A thin tube carries wires through the middle of a robot's wrist joint, and turns slowly with the joint's output, 180° a second at most. It is held only at its far end. Where it passes a fixed aluminium plate it needs a guard: normally no contact, but if the wires pull it sideways, it must rub on something soft and not on the plate's edge.

The tube is aluminium, 10.7 mm in diameter there. The plate is 2 mm thick with a 14 mm hole. In front of the plate a fast rotor ends just 0.7 mm away; behind it, a ring on the tube starts after 1 mm. The bush can only be fitted from behind, and must stay put without glue. It runs dry for the life of the joint. Yearly need: 180.

Acetal slides dry on aluminium without marking it, and a small ring like this is quickly turned from rod.

The bore is turned to 10.95, which is 0.25 mm over the tube. Pressing the bush in closes it by about 0.04, so the tube keeps about 0.21 mm of play in diameter. In normal running it floats free and adds no friction to the joint; a sideways pull closes the gap before the tube can reach anything hard.

Outside, the body is 14.04, a light press in the 14 mm hole. It is exactly as long as the plate is thick, so nothing sticks out toward the rotor, 0.7 mm away. A flange of 16.04 at the back stops the bush when it is pushed in. It is 0.8 thick, because the ring behind starts at 1 mm; that leaves 0.2. Small chamfers at the bore's ends and on the leading edge ease the tube and the pressing.

CAD program (build123d, mm):

```python
"""Small tube bush."""

from math import hypot
from types import SimpleNamespace
from build123d import *

SMALL = SimpleNamespace(
    name="Small", d=88, wall=4, port_z=-63, screw=3, radial=8, fin=9, speed=180,
    band_d=85, band_w=10, band=(88.8, 83.3), flange_d=78, flange_top=30, dish_d=50, dish_z=26, neck_d=66, neck=8,
    frame=17, rated=24, peak=35, grams=(680, 200, 120),  # strain wave reducer; the drive limits its peak
    gear_d=84, gear_t=7, gear_pcd=74, body_d=64, body_z=-28.5, out_z=20, out_d=54, out_pcd=40,
    in_z=-35.5, in_d=32, in_pcd=25.5, in_bore=19, in_shaft=24,
    stator_d=60, stack=10, coil=4.5, rim=1.8, gap_d=43, rotor_bore=33, motor_nm=0.5, ohms=0.5, motor_grams=(68, 70, 54),
    seat=3, carrier_d=68, carrier_z=-63.5, hub=16, bearing="6803", bearing_size=(17, 26, 5),
    tail_d=15, star_r=22, clutch_d=22, clutch_spring=(0.2, 50), circlip=(14.3, 1, 2.2),  # the joint brake's clutch slips at 0.33 N m
    tube=(11, 8), ring_d=26, post_r=26, posts=(37, 143, 217, 323), dowels=(62, 242),
    board_d=65, pole=3.5, terminal_x=15, window=(-12.5, 18), lead_r=26.5, lead_angle=117, lead_sleeve=(7, 5), lead_d=1.6, amps=5,
    encoder_window=(-10, -23.5), sockets={"rotor encoder": (-7.2, -15.8), "output encoder": (-13.6, -15.8), "brake": (-9.3, 9), "thermistor": (-15.7, 9)})
PRESS = 0.02
TUBE_JOURNAL = 0.3
TUBE_PLAY = 0.25
PLATE_T = 2


def outline(points):
    """A face through (x, y) corners; a third number rounds that corner."""
    face = Face(Wire.make_polygon([p[:2] for p in points]))
    for p in points:
        if len(p) > 2 and p[2]:
            face = face.fillet_2d(p[2], [face.vertices().sort_by_distance((*p[:2], 0))[0]])
    return face if face.normal_at().Z > 0 else -face


def broken(points):
    """The (r, z) corners of a turned profile; a third number is a chamfer."""
    out = []
    for k, p in enumerate(points):
        for q in (points[k - 1], points[(k + 1) % len(points)]) if len(p) > 2 else ():
            part = p[2] / hypot(q[0] - p[0], q[1] - p[1])
            out.append((p[0] + (q[0] - p[0]) * part, p[1] + (q[1] - p[1]) * part))
        out += [p] * (len(p) == 2)
    return out


def half_section(points):
    return Plane.XZ * outline(broken(points))


def bush_d(m):
    return m.tube[0] + 3


def bush_profile(m):
    """Pressed into the encoder plate from behind, it runs clear of the wire tube, and catches it if the wires pull. z = 0 lies under its flange."""
    r, bore = bush_d(m) / 2 + PRESS, (m.tube[0] - TUBE_JOURNAL + TUBE_PLAY) / 2
    return [(bore, -PLATE_T, 0.3), (r, -PLATE_T, 0.3), (r, 0), (r + 1, 0), (r + 1, 0.8), (bore, 0.8, 0.3)]


points = bush_profile(SMALL)

with BuildPart() as piece:
    revolve(half_section(points), Axis.Z)

result = piece.part
```
